In a 400 V load bank, this part carries the main breaker and the bars below it, on a face 50 in front of the switchgear plate. Positions are x, z from the breaker's centre.

- Breaker: 140 × 257, 5 kg, M5 screws at (±22.5, ±100). Its toggle is pushed up or down with 80 N.
- Four insulators, M10 bolts from behind: x ±45, z −364 and −194. They carry two bars 365 long, 90 apart; a fault can send 10 kA up one and down the other.
- Fuse holder: M5 screws at (±25, −269).
- A thin cable is tied at (45, −154).
- M5 threads in the plate: x ±90, z −364, −64 and 96; for a guard standing on this part, x ±92, z −304 and −134.
- Screws at (±90, −34) go on into the frame and need 1.5 of float.
- Room: x ±104, z −399 to 160.
- 60 a year.

Everything here stands at one level, so a single hat section carries it: a crown 156 wide and 520 long, 50 high, with feet of 22. The crown backs the breaker's full width. The legs run upright, so the toggle's 80 N pushes along them rather than bending them over.

In a fault the bars repel each other with 2e-7 × 10,000² / 0.09 = 222 N/m, or 81 N over 365 mm. The pushes are equal and opposite, so they largely cancel within the crown.

It is 2 mm galvanised steel, punched and folded. Two millimetres give an M5 screw only 2.5 turns, so the punch draws a collar behind each of the six threads, which makes 4 mm, or 5 turns. No loose nuts are needed inside the hat. The insulators are bolted from behind, through 11 mm holes, before the bracket goes on the plate.

The feet have 5.5 holes, and two of 8 for the screws that reach the frame. Two slots in the crown take the cable's tie.

The part in CadQuery (millimetres):

```python
"""Breaker bracket.

The origin is on the switchgear plate's face at the bracket's middle, 134 below the breaker's centre.
y points up (the brief's z), and z out from the plate. Heights such as BREAKER_Z are over the floor.
"""

import cadquery as cq


def both(v):
    return [-v, v]


def grid(us, vs):
    return [(u, v) for v in vs for u in us]


PLATE = 2
BEND_RADIUS = PLATE  # inside: one punch folds all the sheet
CLEAR = {3: 3.4, 4: 4.5, 5: 5.5, 6: 6.6, 8: 9, 10: 11, 12: 13.5}
DRAWN = {3: 1, 4: 1.5, 5: 2}
FLOAT_HOLE = 8  # for M5 screws into the welded frame, under a flange or washer: 1.5 of float each way
HAT_FOOT = 22
TIE_SLOT = (4, 9)
TIE_PAIR = both(6)  # a loom is tied to a plate through two such slots
BREAKER_BEARER_Z = 900
BREAKER_BEARER_XS = both(90)
BREAKER_Z = 934
BREAKER_RISE = 50
POLE_XS = both(45)
BREAKER_SCREWS = grid(both(22.5), both(100))
BRACKET_W, BRACKET_H, BRACKET_Z, BRACKET_SCREWS = 156, 520, 800, (-230, 70, 230)
TERMINAL_SUPPORTS = (570, 740)
SENSE_FUSE_SCREWS = grid(both(25), [0])
VOLTS_FUSES_AT = (0, 665)
BRACKET_TIE = (POLE_XS[1], 780)
BAR_HOOD_SCREWS = grid(both(92), (630, 800))


def hat_feet(x, z, crown, dzs=(0,)):
    return [(x + dx, z + dz) for dx, dz in grid(both(crown / 2 + HAT_FOOT / 2 + 1), dzs)]


def around(centres, offsets):
    return [(x + dx, z + dz) for x, z in centres for dx, dz in offsets]


def about(level, spots):
    """Places on an upright face, measured from a height."""
    return [(x, z - level) for x, z in spots]


THROUGH_BRACKET = grid(BREAKER_BEARER_XS, [BREAKER_BEARER_Z])  # these also clamp the feet of the breaker's bracket


def discs(d, at, start, end):
    return cq.Workplane("XY", origin=(0, 0, start)).pushPoints(at).circle(d / 2).extrude(end - start)


def hat(crown, height, foot, length, t):
    """Stands on z = 0, with its feet along x."""
    outer, inner = crown / 2, crown / 2 - t
    half = [(inner, height - t), (inner, 0), (outer + foot, 0), (outer + foot, t), (outer, t), (outer, height)]
    profile = half + [(-x, z) for x, z in reversed(half)]

    def folds(*corners):
        return lambda e: any(
            abs(abs(e.Center().x) - x) < 0.01 and abs(e.Center().z - z) < 0.01 for x, z in corners
        )

    return (
        cq.Workplane("XZ")
        .polyline(profile)
        .close()
        .extrude(length / 2, both=True)
        .edges("|Y")
        .filter(folds((outer, t), (inner, height - t)))
        .fillet(BEND_RADIUS)
        .edges("|Y")
        .filter(folds((outer, height), (inner, 0)))
        .fillet(BEND_RADIUS + t)
    )


bracket = hat(BRACKET_W, BREAKER_RISE, HAT_FOOT, BRACKET_H, PLATE)

# Feet
foot_screws = hat_feet(0, 0, BRACKET_W, BRACKET_SCREWS) + about(BRACKET_Z, BAR_HOOD_SCREWS)
bracket = bracket.cut(discs(CLEAR[5], foot_screws, -10, 10))
bracket = bracket.cut(discs(FLOAT_HOLE, about(BRACKET_Z, THROUGH_BRACKET), -10, 10))

# A pair of slots where a level loom is tied
tie_slots = (
    cq.Workplane("XY")
    .pushPoints(around(about(BRACKET_Z, [BRACKET_TIE]), grid([0], TIE_PAIR)))
    .rect(TIE_SLOT[1], TIE_SLOT[0])
    .extrude(BREAKER_RISE)
)
bracket = bracket.cut(tie_slots)

# Tapped holes in plate, whose metal is drawn out under its back face: 0.5 to 1 diameter of thread
tapped = about(BRACKET_Z, around([(0, BREAKER_Z)], BREAKER_SCREWS) + around([VOLTS_FUSES_AT], SENSE_FUSE_SCREWS))
back = BREAKER_RISE - PLATE
bracket = bracket.union(discs(5 + PLATE, tapped, back - DRAWN[5], back))
bracket = bracket.cut(discs(5, tapped, back - DRAWN[5], BREAKER_RISE))

# Terminal supports
bracket = bracket.cut(discs(CLEAR[10], about(BRACKET_Z, grid(POLE_XS, TERMINAL_SUPPORTS)), 0, BREAKER_RISE))

result = bracket
```
